This is the lower half of the quick release between a camera gimbal and its aircraft. It sits on the pan motor's flange and houses two sliding catches. Heights are from that flange.

- Motor flange: 33 mm across, with a pilot 14 mm in diameter and 2 mm high. Four M3 threads at x ±3.5, y ±13.
- Receiver above: 47 mm across, with a spigot 44 mm in diameter and 1 mm long. Its four M3 screws pass through this part into the flange.
- The aircraft's 15 mm pin comes down the centre, no lower than 4 mm.
- Two flat catches, 2.5 mm thick and together 20.6 mm wide, lie in one plane under the receiver and slide along x. One is the other turned half round. Each has a 10 mm wide button that reaches 27 mm from the axis, a shoulder at 19 mm and a back end 10.5 mm beyond the axis. The catch whose button points to +x reaches from y -7.4 to y 10.3, and its shoulder is on the +y side only.
- Each catch moves 2.5 mm inward, and this part stops it both ways.
- Room: at most 13 mm between flange and receiver.
- Load: 100 N hanging, 90 N pressing when landed.
- Outdoors, dry. 300 a year.

Nearly every surface is round about the pan axis, so I turn the part from 6061 and mill only the catch channel and screw holes. A 14.05 mm bore centres it on the motor, and a 44.05 mm recess centres the receiver.

The channel is 2.7 mm deep, which gives the catches 0.2 mm of play. Its steps are the stops: one at 19 mm meets the shoulder, and one at 13 mm meets the back end after 2.5 mm of travel. No separate stop pins are needed. The wide part is 21 mm across, which leaves 0.8 mm of wall beside each screw hole. That is thin, but the screws clamp the part in compression and the wall carries little.

The pin's bore is 15.2 mm and ends at 4 mm, above the pilot. Outside, a 36 mm neck covers the motor flange and a cone widens it to 47 mm, which saves metal where nothing bears. Overall height is 11 mm.

CAD program (CadQuery, mm):

```python
"""Receiver base."""

import cadquery as cq

GLUE = 0.05
SLIP = 0.05
LEAD = 0.3  # lead-in chamfer
CLEAR = {2: 2.2, 2.5: 2.9, 3: 3.4}
MID_BLEND = 2.2
PILOT_D = 14
FLANGE_HOLES = [(x, y) for x in (-3.5, 3.5) for y in (-13, 13)]
RECEIVER_D = 47
NECK_D = 36
BASE_H = 11
STUD_PIN = 15.2
RECEIVER_PILOT_D, RECEIVER_PILOT_H = 44, 1
CATCH_T = 2.5
CATCH_W = 20.6
CATCH_TRAVEL = 2.5
HOOK_BACK = -10.5
SHOULDER = (16, 19)
BUTTON_W, BUTTON_END, CATCH_PLAY = 10, 27, 0.2


def turned(*corners):
    """A lathe profile as (radius, z), from (diameter, z); a third number chamfers that corner."""
    plain, points = [cq.Vector(c[0] / 2, c[1], 0) for c in corners], []
    for k, (corner, p) in enumerate(zip(corners, plain)):
        near = plain[k - 1], plain[(k + 1) % len(plain)]
        points += [p + (q - p).normalized() * corner[2] for q in near] if len(corner) == 3 else [p]
    return [(p.x, p.y) for p in points]


CHANNEL_TOP, CHANNEL_DEEP = BASE_H - RECEIVER_PILOT_H, CATCH_T + CATCH_PLAY
RECEIVER_BASE = turned((PILOT_D + GLUE, 0, LEAD), (NECK_D, 0), (NECK_D, 2), (RECEIVER_D, 4.5), (RECEIVER_D, BASE_H, LEAD), (RECEIVER_PILOT_D + SLIP, BASE_H, LEAD),
                       (RECEIVER_PILOT_D + SLIP, CHANNEL_TOP), (STUD_PIN, CHANNEL_TOP), (STUD_PIN, 4), (PILOT_D + GLUE, 4))


def catch_channel():
    """Room for both catches, which lie in one plane, each the other turned half round. Its steps are their stops."""
    wide, narrow, home = CATCH_W / 2 + CATCH_PLAY, BUTTON_W / 2 + CATCH_PLAY, CATCH_TRAVEL - HOOK_BACK
    half = [(home, -wide), (home, -narrow), (BUTTON_END, -narrow), (BUTTON_END, narrow), (SHOULDER[1], narrow), (SHOULDER[1], wide)]
    return (
        cq.Workplane("XY", origin=(0, 0, CHANNEL_TOP - CHANNEL_DEEP))
        .polyline(half + [(-x, -y) for x, y in half])
        .close()
        .extrude(BASE_H)
        .edges("|Z")
        .edges("<Y or >Y")
        .fillet(MID_BLEND)
    )


base = cq.Workplane("XZ").polyline(RECEIVER_BASE).close().revolve(360, (0, 0, 0), (0, 1, 0))
base = base.cut(catch_channel())
base = base.cut(cq.Workplane("XY").pushPoints(FLANGE_HOLES).circle(CLEAR[3] / 2).extrude(BASE_H))

result = base
```
